- Closes the gap between a turning suction wheel and the fixed chassis above it, so that the vacuum acts on the glass.
- Datum: the wheel's axis and upper face. A round spigot, 73 mm across and 2.4 mm high, stands on that face.
- The chassis's flat underside is 3.5 mm above the face. An air port in it reaches out to 42.3 mm radius and must lie inside the seal.
- Catches stand on the wheel's edge and turn with it. Their barbs reach in to 45.2 mm radius about 0.5 mm above the face; from there they slope out to 46.1 mm at their tips, 2.6 mm above it.
- 2.8 kPa of vacuum inside, 32 rpm both ways, water and dirt from outside.
- Drag must stay low, and the gap varies with the mouldings.
- 200,000 a year.

A face lip suits a gap that varies, so this is a V-ring, compression-moulded in nitrile rubber, which stands water and wear. Its bore is 71.4 mm, about 2% under the spigot, so it grips by its own stretch and turns with the wheel.

From the body a lip about 1.2 mm thick leans up and outward. As moulded, its edge is at 44.5 mm radius; the stretch over the spigot moves it out by about 0.7 mm, and pressing it down by about 0.4 mm more. So it meets the chassis at roughly 45 mm, outside the air port at 42.3 mm, and its edge, at about 45.6 mm, passes above the catches' barbs and some 0.5 mm inside their tips. Free, it stands 0.6 mm higher than the gap, and this bend keeps it in touch as the gap varies.

The outward lean matters: outside air gets under the lip and the vacuum is above it, so suction presses it on. At 32 rpm the edge slides at only 0.15 m/s.

The part in FreeCAD (millimetres):

```python
"""Wheel seal. A V-ring, 2% under the spigot's size; its lip is drawn 0.6 into the chassis that it presses on. z = 0 is the glass, 12.5 below the wheel's upper face."""

import FreeCAD as App
import Part
from FreeCAD import Vector

UNDER_Z = 16                    # underside of the chassis
WHEEL_TOP = 12.5
SPIGOT_R = 36.5
SEAL_R = 35.7


def profile(*corners):
    """A half section to revolve about z, from corners (r, z) that run anticlockwise."""
    points = [Vector(x, 0, z) for x, z in corners]
    return Part.Face(Part.makePolygon(points + points[:1]))


r = SPIGOT_R
seal = profile(
    (SEAL_R, WHEEL_TOP),
    (r + 3.4, WHEEL_TOP),
    (r + 8, UNDER_Z - 0.5),
    (r + 8, UNDER_Z + 0.6),
    (r + 7.6, UNDER_Z + 0.6),
    (r + 3.2, WHEEL_TOP + 1.3),
    (r + 2, WHEEL_TOP + 2.2),
    (SEAL_R, WHEEL_TOP + 2.2),
).revolve(Vector(0, 0, 0), Vector(0, 0, 1), 360)

result = seal
Part.show(result)
```
